- Closes a 2 ml PP sample tube that is frozen to -196 °C, and must stay tight at 95 kPa even when its soft seal is frozen hard.
- Heights run from the cap's lower edge.
- Tube neck: right-hand round thread 11.7 x 1 mm, two starts, 0.35 mm deep, ending at 5.6 mm. A plain spigot, 10.8 to 10.5 mm, runs on to the rim at 6.8 mm. Bore 9.3 ±0.045 mm. Shoulder 12.4 mm across, at -0.1 mm.
- Soft seal, moulded into the cap from above: 1.2 mm thick, face at 6.6 mm, 11.0 mm outside. Its mould core needs a plain band to shut off on.
- Decapper: eight-pointed bit for sockets 6.6 mm over the points; up to 200 N mm and 2.5 turns.
- Room: under 13.5 mm across, top no higher than 9.5 mm.
- Sample should drain off it. Sterilised by electron beam.
- Yearly need: 1,620,000.

Tightness in deep cold decides the inside. A plug round the socket, 9.4 mm across, presses 0.1 mm into the bore. It must be held to ±0.045 mm, as the bore is, so that every pair presses, by 0.01 mm at the least. In medical PP it shrinks with the tube, so it holds when the soft seal is hard. Below it a 21° cone leads the plug in and drains.

The thread runs from 1.6 to 5.9 mm and meets 4 mm of the neck's, which is two turns at a 2 mm lead. A plain band of 0.7 mm follows, for the seal's core. The skirt keeps 0.70 mm behind the thread: at 134 N, the pull of 200 N mm with 0.11 friction, that is 5 MPa.

Two squares of 4.7 mm make the eight-pointed socket, 4.5 mm deep with a conical lead-in.

The cap is injection moulded on an unscrewing core. Its 24 ribs, 13.4 mm across, stop it turning in the cavity. Two dimples in the top sink the gate marks; one holds the seal's 0.7 mm feed hole.

CAD program (FreeCAD, mm):

```python
"""Cap."""

import FreeCAD as App
import Part
from FreeCAD import Vector
from math import radians, tan

DRAFT = 1
CORE_DRAFT = 0.5
VIAL_H = 48.5
BORE_D = 9.3  # at the mouth; 2.46 ml under the cap, room for 2 ml to freeze
THREAD_D, THREAD_PITCH, THREAD_STARTS = 11.7, 1, 2  # right-hand closure thread
THREAD_DEPTH = 0.35  # round form, as on bottle necks; leaves 0.85 of neck under its root
TURNS = 2
SPIGOT_H = 1.2
CAP_D, CAP_H = 13.2, 9
CAP_EDGE_R = 0.4
RIBS, RIB_R, RIB_PROUD, RIB_H = 24, 0.9, 0.1, 8
SOCKET_AF = 4.7  # two squares, which make an eight-pointed star
SOCKET_DEPTH = 4.5
SOCKET_MOUTH_D, SOCKET_THROAT_D, SOCKET_LEAD = 7, 4.5, 0.7  # its conical lead-in
DIMPLE_D, DIMPLE_DEPTH, DIMPLE_AT = 2.3, 0.4, 4.75  # gate dimples of the cap and of the seal
MOUTH_D = 11.9
ROOF_T = 1.2
PLUG_PRESS, PLUG_H = 0.1, 0.7  # the socket's cup plugs the bore, PP in PP, and still seals when the ring is frozen hard
CUP_END_D, CUP_FLOOR = 7.6, 0.9  # the cone under the plug leads it in and drains
SEAL_T, SQUEEZE = 1.2, 0.2  # the tube's rim sinks 17% into the ring, of 50 Shore A
SEAT_BAND = 0.7  # plain between thread and ring, where the seal's core shuts off
FEED_D = 0.7  # the seal is fed through one dimple, outside the rim's land
SLOPE = tan(radians(CORE_DRAFT))
CAP_Z = VIAL_H - CAP_H
ROOF_Z = CAP_H - ROOF_T
SEAL_Z = ROOF_Z - SEAL_T
SEAT_Z = SEAL_Z - SEAT_BAND
TUBE_H = CAP_Z + SEAL_Z + SQUEEZE
SPIGOT_Z = TUBE_H - SPIGOT_H
THREAD_LEAD = THREAD_PITCH * THREAD_STARTS
ROOT_D = THREAD_D - 2 * THREAD_DEPTH  # the neck's root, the cap's crests and the seal's seat
PLUG_D = BORE_D + PLUG_PRESS
FEED_AT = ROOT_D / 2
MOUTH_H = SPIGOT_Z - CAP_Z - TURNS * THREAD_LEAD  # the cap's tapered mouth, below its thread
ORIGIN, AXIS = Vector(0, 0, 0), Vector(0, 0, 1)


def draw_down(side, z, depth, draft):
    """A square plug that hangs from height z and narrows downward."""
    wires = []
    for a, level in ((side / 2, z), (side / 2 - depth * tan(radians(draft)), z - depth)):
        corners = [(-a, -a), (a, -a), (a, a), (-a, a), (-a, -a)]
        wires.append(Part.makePolygon([Vector(x, y, level) for x, y in corners]))
    return Part.makeLoft(wires, True, True)


def dimple(d, depth, x, z):
    """The ball that sinks a dimple of this width and depth into the plane at height z."""
    r = (d * d / 4 + depth * depth) / (2 * depth)
    return Part.makeSphere(r, Vector(x, 0, z + r - depth))


cup_z = CAP_H - SOCKET_DEPTH - CUP_FLOOR
cap = Part.makeCone(CAP_D / 2, CAP_D / 2 - CAP_H * SLOPE, CAP_H)
cap = cap.makeFillet(CAP_EDGE_R, [e for e in cap.Edges if e.CenterOfMass.z > CAP_H - 0.01])

# Grip ribs
rib = Part.makeCone(RIB_R, RIB_R - RIB_H * SLOPE, RIB_H, Vector(RIB_R - RIB_PROUD - CAP_D / 2, 0, 0))
ribs = [rib.rotated(ORIGIN, AXIS, (i + 0.5) * 360 / RIBS) for i in range(RIBS)]
cap = cap.multiFuse(ribs).removeSplitter()

# Threaded skirt, plain seat of the seal, and the plug and cup round the socket
profile = [(0, 0), (MOUTH_D / 2, 0), (THREAD_D / 2, MOUTH_H), (THREAD_D / 2, SEAT_Z - THREAD_DEPTH),
           (ROOT_D / 2, SEAT_Z), (ROOT_D / 2, ROOF_Z), (PLUG_D / 2, ROOF_Z), (PLUG_D / 2, SEAL_Z),
           (PLUG_D / 2 - PLUG_H * SLOPE, SEAL_Z - PLUG_H), (CUP_END_D / 2, cup_z), (0, cup_z), (0, 0)]
inside = Part.Face(Part.makePolygon([Vector(x, 0, z) for x, z in profile]))
cap = cap.cut(inside.revolve(ORIGIN, AXIS, 360))

# Star socket for the decapper's bit, and its lead-in
socket = draw_down(SOCKET_AF, CAP_H, SOCKET_DEPTH, DRAFT)
for angle in (22.5, 67.5):
    cap = cap.cut(socket.rotated(ORIGIN, AXIS, angle))
cap = cap.cut(Part.makeCone(SOCKET_THROAT_D / 2, SOCKET_MOUTH_D / 2, SOCKET_LEAD,
                            Vector(0, 0, CAP_H - SOCKET_LEAD)))

# Gate dimples, and the seal's feed hole in one of them
for x in (-DIMPLE_AT, DIMPLE_AT):
    cap = cap.cut(dimple(DIMPLE_D, DIMPLE_DEPTH, x, CAP_H))
cap = cap.cut(Part.makeCylinder(FEED_D / 2, ROOF_T, Vector(FEED_AT, 0, ROOF_Z)))

result = cap.removeSplitter()
Part.show(result)
```
